- Right half of a toy robot's gearbox, closed by hand by a child. It holds the motor and gears and carries a cover outside.
- Datum: front axle's axis at the seam; x back, y up, z left, in mm. This half lies at z below 0, with its outer face at −13.
- Axle: 5.8 across, collar face at z 0.2.
- Crank gear: axis (11, 12.7), drum 14.0 across at the outer face, gear face at z −1.8. Crank pin on the drum's end, 3 across, 5 off the axis, out to z −16.6.
- Motor: axis along x at y 26.7, x 22 to 47, 20.1 across, 15.1 over flats, front boss 6.1, rear boss 10. Terminals at z ±6.6, back to x 50, with leads 1.3 across.
- Left half: pegs 2.1 at (−12, 28) and (18.2, −0.8). Barbed forks 7.6 wide, 1.5 thick, catch 6.35 past the seam on the top (x −2, y 40), front (x −18, y −0.4) and rear (x 24.4, y −0.4).
- Cover: pegs 2.1 at (−9, 11) and (−4, 22); barbed tabs 6.8 wide at (−3.5, 37.3) and (10, −4.2).
- Platform: the gearbox stands on its floor at y −6.5, which is open from x −13.3 to 13.3 for the round belly.
- Loads: 11 N between gears, 5 N per wheel.
- 50,000 yearly, no mould slides.

Everything that turns here, except the motor, runs square to the seam. A half shell in moulded ABS therefore gives straight bearing bores that draw with the mould. The walls are 1.5 mm.

The axle's bore is 13 mm long and narrows with draft to 6.0 mm at the outer face, 0.2 mm over the axle. The crank drum runs in a 14.2 mm bore there, which also lets the crank pin on its end reach outside. Both bearings stop 0.2 mm short of the faces that run against them.

The motor lies in a flat-sided pod, so its flats stop it turning. A bulkhead seats the front boss and a rib the rear one.

For the forks I put a bridge on each of three walls, 2.2 mm wide and starting 4 mm from the seam. The barbs spring out behind it with 0.15 mm to spare. Fingers of the mould core reach along the walls and through the bridges, so no slide is needed. The outer wall has plain holes for the cover.

The part in FreeCAD (millimetres):

```python
"""Right housing. Drawn from the seam to +z like the left half, then mirrored."""

import FreeCAD as App
import Part
from FreeCAD import Vector
from math import radians, sqrt, tan

WHEEL_D = 50
AXLE_Z = WHEEL_D / 2
AXLE_D = 5.8
PLAY, END_PLAY = 0.2, 0.2  # on the diameter and at each thrust face of moulded bearings
WALL, RIB = 1.5, 1.2
CORNER, BLEND = 0.5, 0.7  # inside corners, and outside edges
DRAFT, BORE_DRAFT, SHUT_DRAFT = 1, 0.5, 3  # walls, bores and ribs, steel that shuts on steel
MODULE = 0.6
WORM_WHEEL_TEETH, PINION_TEETH, AXLE_GEAR_TEETH = 36, 16, 40
WORM_PITCH_D = 6.4
SPUR_CENTRES = MODULE * (PINION_TEETH + AXLE_GEAR_TEETH) / 2
CRANK_X = 11
CRANK_Y = sqrt(SPUR_CENTRES**2 - CRANK_X**2)
MOTOR_X, MOTOR_Y = 22, CRANK_Y + (MODULE * WORM_WHEEL_TEETH + WORM_PITCH_D) / 2
WORM_WHEEL_W = 3.6
CRANK_DRUM_D = 14
THRUST_RIGHT = 0.2
GEAR_HUB_D = 9.4
MOTOR_D = 20.1
MOTOR_FLATS = 15.1
MOTOR_L = 25
MOTOR_BOSS_D = 6.1
REAR_BOSS_D, REAR_BOSS_H = 10, 2.3  # on the end cap of an FA-130
MOTOR_PLAY = 0.4
BOX_HALF, BOX_FRONT, BOX_REAR, BOX_TOP = 13, -18, 24.4, 40
BELLY_R = 14.6  # round the axle gear
POD_END, POD_R, POD_PLAY, LEAD_WINDOW = 52, 5.5, 0.25, (8.5, 4)
LEDGE_END, LEDGE_UP = 38, 3.5  # a step on each side of the pod; its top is measured from the motor's axis
POSTS = [(-12, 28), (18.2, -0.8)]
POST_D = 4.6
PEG_D = 2.2
STRAP_T, STRAP_W, TOP_STRAP_X, LOW_STRAP_Y = 1.5, 7.6, -2, -0.4
BRIDGE_AT = 4
BRIDGE_W = 2.2
BARB = 0.5
COVER_TOP = 37.3
COVER_BOTTOM = -4.2
COVER_PEGS, TAB_W = [(-9, 11), (-4, 22)], 7
TOP_TAB_X, BOTTOM_TAB_X = -3.5, 10
CARD = 0.5
FOAM = 1
BODY_Z = 15.5
PLATFORM_Z = BODY_Z + CARD + FOAM
SPINDLE_UP = AXLE_Z - PLATFORM_Z
BOX_BOTTOM = WALL - SPINDLE_UP


def block(x0, x1, y0, y1, z0, z1, draft=DRAFT):
    """A rib, pad or pocket with draft, true at z0 and narrowing on its way up or down to z1."""
    inset = abs(z1 - z0) * tan(radians(draft))
    low, high = (0, inset) if z1 > z0 else (inset, 0)
    # a wedge narrows along y, so it is drawn lying down and turned up to z
    wedge = Part.makeWedge(x0 + low, min(z0, z1), -y1 + low, -y1 + high, x0 + high,
                           x1 - low, max(z0, z1), -y0 - low, -y0 - high, x1 - high)
    return wedge.rotated(Vector(0, 0, 0), Vector(1, 0, 0), 90)


def post(at, d, z0, z1, draft=BORE_DRAFT):
    """A boss, pin or bore, d across at z0, with draft toward z1."""
    height = abs(z1 - z0)
    way = Vector(0, 0, 1 if z1 > z0 else -1)
    return Part.makeCone(d / 2, d / 2 - height * tan(radians(draft)), height, Vector(at[0], at[1], z0), way)


WEB_FACE = WORM_WHEEL_W / 2


def gearbox_body(wall):
    """Half of the gearbox from the seam to +z: its outside, or with a wall the room in it."""
    body = block(BOX_FRONT + wall, BOX_REAR - wall, BOX_BOTTOM + wall, BOX_TOP - wall, 0, BOX_HALF - wall)
    if not wall:
        body = body.makeFillet(BLEND, [e for e in body.Edges if e.CenterOfMass.z > 0.1])
    body = body.fuse(post((0, 0), 2 * (BELLY_R - wall), 0, BOX_HALF - wall, DRAFT)).removeSplitter()
    if wall:
        top = max(body.Faces, key=lambda f: f.CenterOfMass.z)
        body = body.makeFillet(CORNER, top.Edges)
    high, deep = MOTOR_FLATS / 2 + POD_PLAY + WALL - wall, MOTOR_D / 2 + POD_PLAY + WALL - wall
    pod = block(MOTOR_X - 1, POD_END - wall, MOTOR_Y - high, MOTOR_Y + high, 0, deep)
    pod = pod.makeFillet(POD_R - wall, [e for e in pod.Edges
                                        if e.CenterOfMass.z > deep - 0.1 and abs(e.CenterOfMass.y - MOTOR_Y) > 1])
    body = body.fuse(pod).removeSplitter()
    ledge = block(MOTOR_X - 1, LEDGE_END - wall, MOTOR_Y - high, MOTOR_Y + LEDGE_UP - wall, 0, BOX_HALF - wall)
    return body.fuse(ledge).removeSplitter()


def lead_window():
    return block(POD_END - WALL - 1, POD_END + 1, MOTOR_Y - LEAD_WINDOW[1] / 2, MOTOR_Y + LEAD_WINDOW[1] / 2, 0, LEAD_WINDOW[0], SHUT_DRAFT)


def gearbox_half():
    """What both halves share: shell and motor cradle."""
    high, deep, boss = MOTOR_FLATS / 2 + POD_PLAY + 0.5, MOTOR_D / 2 + POD_PLAY + 0.5, MOTOR_BOSS_D + PLAY
    half = gearbox_body(0).cut(gearbox_body(WALL))
    half = half.fuse(block(MOTOR_X - WALL - 0.15, MOTOR_X, MOTOR_Y - 6, BOX_TOP - 1, BOX_HALF - WALL, 0, BORE_DRAFT)).removeSplitter()  # bulkhead
    # behind the end cap: it seats the rear boss and clears the terminals
    stop = block(MOTOR_X + MOTOR_L + MOTOR_PLAY, MOTOR_X + MOTOR_L + MOTOR_PLAY + RIB + 0.1, MOTOR_Y - high, MOTOR_Y + high, deep, 0, BORE_DRAFT)
    stop = stop.common(gearbox_body(WALL / 2))
    stop = stop.cut(block(MOTOR_X + MOTOR_L - 1, POD_END, MOTOR_Y - LEAD_WINDOW[1] / 2, MOTOR_Y + LEAD_WINDOW[1] / 2, 0, LEAD_WINDOW[0]))
    stop = stop.cut(Part.makeCylinder((REAR_BOSS_D + PLAY) / 2, 2 * REAR_BOSS_H,
                                      Vector(MOTOR_X + MOTOR_L - REAR_BOSS_H, MOTOR_Y, 0), Vector(1, 0, 0)))
    half = half.fuse(stop).removeSplitter()
    half = half.cut(Part.makeCylinder(boss / 2, 4, Vector(MOTOR_X - 2, MOTOR_Y, 0), Vector(1, 0, 0)))
    return half.cut(lead_window()).removeSplitter()


LATCHES = [App.Placement(Vector(x, y, 0), App.Rotation(Vector(0, 0, 1), angle))
           for x, y, angle in [(TOP_STRAP_X, BOX_TOP, 0), (BOX_FRONT, LOW_STRAP_Y, 90), (BOX_REAR, LOW_STRAP_Y, -90)]]
TUNNEL_HALF, TUNNEL_TOP, TUNNEL_FLOOR = STRAP_W / 2 + 0.15, STRAP_T + 0.1, -0.3


def bridge_room():
    """The way of a strap from the seam to its bridge, and under it."""
    more = BRIDGE_AT * tan(radians(SHUT_DRAFT))
    half = TUNNEL_HALF + RIB + 0.2 + more
    return [block(-half, half, TUNNEL_FLOOR - more, TUNNEL_TOP + RIB + 0.2 + more, 0, BRIDGE_AT, SHUT_DRAFT),
            block(-TUNNEL_HALF, TUNNEL_HALF, TUNNEL_FLOOR, TUNNEL_TOP, BRIDGE_AT, BRIDGE_AT + BRIDGE_W, 0)]


COVER_TABS = (TOP_TAB_X, COVER_TOP, 1), (BOTTOM_TAB_X, COVER_BOTTOM, -1)  # middle, outer face, and the way outward

floor = BOX_HALF - WALL
housing = gearbox_half()
bridge = block(-TUNNEL_HALF - RIB, TUNNEL_HALF + RIB, -WALL / 2, TUNNEL_TOP + RIB, BRIDGE_AT, BRIDGE_AT + BRIDGE_W)
for latch in LATCHES:  # bridges
    housing = housing.fuse(bridge.transformed(latch.toMatrix())).removeSplitter()
for latch in LATCHES:
    for room in bridge_room():
        housing = housing.cut(room.transformed(latch.toMatrix()))

housing = housing.fuse(post((0, 0), GEAR_HUB_D - 0.4, floor, END_PLAY - THRUST_RIGHT)).removeSplitter()  # bearings
housing = housing.fuse(post((CRANK_X, CRANK_Y), CRANK_DRUM_D + 3, floor, WEB_FACE + END_PLAY)).removeSplitter()
housing = housing.cut(post((0, 0), AXLE_D + PLAY + 0.22, 0, BOX_HALF))
housing = housing.cut(post((CRANK_X, CRANK_Y), CRANK_DRUM_D + PLAY + 0.2, WEB_FACE, BOX_HALF))
for at in POSTS:
    housing = housing.fuse(post(at, POST_D + 0.2, floor, 0)).removeSplitter()
    housing = housing.cut(post(at, PEG_D + 0.05, 0, floor - 1))

# for the cover's pegs and tabs
for x, y in COVER_PEGS:
    housing = housing.cut(Part.makeCylinder((PEG_D + 0.05) / 2, WALL, Vector(x, y, floor)))
for x, y, way in COVER_TABS:
    length, width = TAB_W + 0.3, WALL + BARB + 0.1
    middle = y - way * (WALL / 2 + BARB / 2)
    housing = housing.cut(Part.makeBox(length, width, WALL, Vector(x - length / 2, middle - width / 2, floor)))

result = housing.removeSplitter().mirror(Vector(0, 0, 0), Vector(0, 0, 1))
Part.show(result)
```
